- Seals a cast electrical box against the flat, milled rear face of a robot's base, in coolant mist and dust.
- The box's rim is 344 by 168 mm with 16 mm corner radii and a wall 6 mm thick.
- The base's upright edges are rounded, so its flat face narrows toward the top. Where the rim's upper corners begin, it ends 168.3 mm from the middle, 3.7 mm inside the rim.
- Six M6 screws clamp the joint. From the rim's middle they lie at −158, 0 and 158 mm across, and 71 mm up and down. Each passes a boss about 20 mm wide that merges with the wall.
- The fitted gap is 1 mm.
- Cables cross the joint through the middle, which must stay open.
- No pressure acts inside. The joint is opened only for service.
- We need 1,500 a year.

A flat ring cut from sheet is enough for a joint with no pressure, and laser cutting needs no tool. NBR rubber stands the oil and coolant, and is soft enough to fill the gap between screws up to 158 mm apart. It can't bear the screws' full load, which would squeeze it out from under the bosses. So the screws are tightened evenly and only until the gap is 1 mm, about a fifth of a turn past first contact, and thread locker keeps them there.

The sheet is 1.2 mm thick and is squeezed to 1 mm, which is 17%. Its outer edge lies 0.5 mm inside the box's outline, so that it doesn't show or catch. The band is 9.5 mm wide, so 5.5 mm of the 6 mm wall lands on the sheet, and most of it still does if the gasket shifts by a millimetre. Just below the bosses of the upper corner screws, where the base's face ends 168.5 mm from the middle, only 2.5 mm of the wall presses the sheet against the base. That is enough for a joint with no pressure, but it is the narrowest place of the seal.

Round each screw the band swells to a 20 mm land that matches the boss, with a 6.6 mm hole. The lands also locate the gasket, because the six screws hold it in place before the box is tightened. Everything else in the middle is cut away for the cables.

The model, in CadQuery:

```python
"""Box gasket."""

import cadquery as cq

GASKET_SHEET = 1.2
CLEAR = {3: 3.4, 4: 4.5, 5: 5.5, 6: 6.6, 8: 9, 10: 11, 12: 13.5, 16: 17.5}


def grid(xs, ys):
    return [(x, y) for y in ys for x in xs]


BOX_SCREWS = grid((-158, 0, 158), (-71, 71))
BOX = (344, 168, 16)  # length, width, corner radius


def gasket(outline, width, holes, boss, inset=0.5):
    """A flat seal round a cover's rim, with a land round each screw."""
    length, depth, radius = outline
    lands = cq.Workplane("XY").pushPoints(holes).circle(boss / 2).extrude(GASKET_SHEET)
    # the lands cover the corners of the opening
    opening = (
        cq.Workplane("XY")
        .rect(length - 2 * width, depth - 2 * width)
        .extrude(GASKET_SHEET)
        .cut(lands)
    )
    return (
        cq.Workplane("XY")
        .rect(length - 2 * inset, depth - 2 * inset)
        .extrude(GASKET_SHEET)
        .edges("|Z")
        .fillet(radius - inset)
        .cut(opening)
        .faces(">Z")
        .workplane(origin=(0, 0, GASKET_SHEET))
        .pushPoints(holes)
        .hole(CLEAR[6])
    )


result = gasket(BOX, 10, BOX_SCREWS, 20)
```
